- Closes one long side of a low rail vehicle and carries its touch panel.
- Datum: x from the middle, seen from outside; z above rail level; depth inward from the outer face.
- Four 140 mm wheels at x ±275.4 and ±427.8, z 110, stand in the panel's plane.
- Touch panel: cut-out 119 x 93 centred on x −132, z 131.5; bezel 137 x 103.
- Charging connector behind x 132: 27 wide, top at z 141, plugged from outside.
- Frame: top edge at z 200.1, M5 threads at x ±70, ±220 and ±380, depth 66.4.
- Neighbours: corner covers beyond x ±507 up to z 165, from there sloping in to x ±456 at z 190, and beyond x ±456 above that; hatches from depth 95, and end panels beyond x ±305; an obstacle sensor that looks out under the face, x ±41, top at z 56.
- Props against the back of the face: frame brackets at x ±58, z 63.5 to 121.5; lips on the corner covers at x ±497 to ±505, z 57 to 77.
- Load: hands and knees in service. Dry store.
- 150 a year, without press dies.

With no dies at hand, this is 1.9 mm DC01 sheet, laser cut and bent twice, then powder coated. The face runs into a bevel 12 mm high and 25 mm deep, and that into a top flange which lies on the frame and reaches 94.5 mm in. All screws go in from above.

Arches of 73 mm radius leave 3 mm round each tyre. Between the two wheels of a pair the sheet is cut away up to z 142. Above each wheel only about 4.5 mm of flat upright face remains below the bend, so bevel and flange carry the panel there. The weakest places are the strips outside the outer wheels, 5.2 mm wide down to the lower edge.

The connector recess is 44 mm wide and open at the bottom. The 6.5 mm holes give the M5 screws 1.5 mm to take up bending errors.

The model, in OpenSCAD:

```openscad
// Front panel.

$fn = 96;
eps = 0.01;

LENGTH = 1100;
WIDTH = 980;
HOOD_EDGE = 57;
HOOD_TOP = 202;
SKIN = 1.9;
SKIN_BEND = 2;
SEAM = 1;
BEVEL_HIGH = 12;
BEVEL_DEEP = 25;
CORNER = 43;  // the corner covers take this much off each end of the face, at 45 degrees in plan
// the corner covers' sloping facet: the height where it starts, and how far it runs along the face up to HOOD_TOP
FACET_FOOT = 165;
FACET_REACH = 76;
TOP_SEAM = 95;  // seams on the top, from the faces
ARCH = 73;
ARCH_BRIDGE = 142;
DISPLAY_AT = [-132, 131.5];
DISPLAY_CUT = [119, 93];
RECESS_X = 132;
RECESS_WIDE = 44;
RECESS_TOP = 142;
LANE_X = [-427.8, -275.4, 275.4, 427.8];  // the wheels' centres
LANE_Z = 110;
LANE_OUT = 489;
CARTRIDGE_SEAT = 59;
PLATE = 12.7;
SIDE_OUT = LANE_OUT - CARTRIDGE_SEAT;
FACE_SCREW_X = [-380, -220, -70, 70, 220, 380];
CLEAR_5 = 5.5;

// A symmetric outline from its right half, listed upward.
function both_sides(right) =
    concat(right, [for (i = [len(right) - 1 : -1 : 0]) [-right[i][0], right[i][1]]]);

FACET_SLOPE = (HOOD_TOP - FACET_FOOT) / FACET_REACH;
BEVEL_SHORT = CORNER + (HOOD_TOP - BEVEL_HIGH - FACET_FOOT) / FACET_SLOPE + 1.5 * SEAM;  // of the full length, at each end
SIDE_MID = SIDE_OUT - PLATE / 2;

// where the flat of the face ends and its bend begins
FACE_END = HOOD_TOP - BEVEL_HIGH
    - (SKIN_BEND + SKIN) * tan(atan2(BEVEL_DEEP, BEVEL_HIGH) / 2);

// Extrudes a front view (x, z) from one depth y to another.
module from_front(start, end) {
    translate([0, end, 0])
        rotate([90, 0, 0])
            linear_extrude(end - start)
                children();
}

// The space under the hood's outer corners (y, z), running on past the flange.
module hood_section(reach) {
    polygon([
        [0, 0],
        [0, HOOD_TOP - BEVEL_HIGH],
        [BEVEL_DEEP, HOOD_TOP],
        [reach + 10, HOOD_TOP],
        [reach + 10, 0]
    ]);
}

// The bent sheet, as a skin on that section.
module sheet_section(reach) {
    bend_out = SKIN_BEND + SKIN;
    difference() {
        offset(r = bend_out) offset(delta = -bend_out) hood_section(reach);
        offset(r = SKIN_BEND) offset(delta = -bend_out) hood_section(reach);
    }
}

// Face, bevel and top flange, which reaches so far in.
module hood_panel(length, reach) {
    side = length / 2 - CORNER - SEAM;
    half = length / 2 - BEVEL_SHORT;
    intersection() {
        rotate([90, 0, 90])
            linear_extrude(length, center = true)
                sheet_section(reach);
        from_front(-1, reach)
            polygon(both_sides([
                [side, HOOD_EDGE],
                [side, FACET_FOOT - 1.5 * SEAM],
                [half, FACE_END],
                [half, HOOD_TOP + 1]
            ]));
    }
}

// An arch over each pair of lane wheels
module arches() {
    for (x = LANE_X) {
        translate([x, LANE_Z]) circle(ARCH, $fn = 288);
        translate([x - ARCH, 0]) square([2 * ARCH, LANE_Z]);
    }
    for (x = [LANE_X[0], LANE_X[2]])
        translate([x, 0]) square([LANE_X[1] - LANE_X[0], ARCH_BRIDGE]);
}

module long_panel() {
    difference() {
        hood_panel(LENGTH, TOP_SEAM - SEAM / 2);
        from_front(-eps, SKIN + eps) arches();
        for (x = FACE_SCREW_X)
            translate([x, WIDTH / 2 - SIDE_MID, HOOD_TOP - SKIN - 1])
                cylinder(d = CLEAR_5 + SEAM, h = SKIN + 2);
    }
}

difference() {
    long_panel();
    from_front(-eps, SKIN + eps) {
        translate(DISPLAY_AT) square(DISPLAY_CUT, center = true);
        translate([RECESS_X, RECESS_TOP / 2])
            offset(r = 2)
                square([RECESS_WIDE - 4, RECESS_TOP - 4], center = true);
    }
}
```
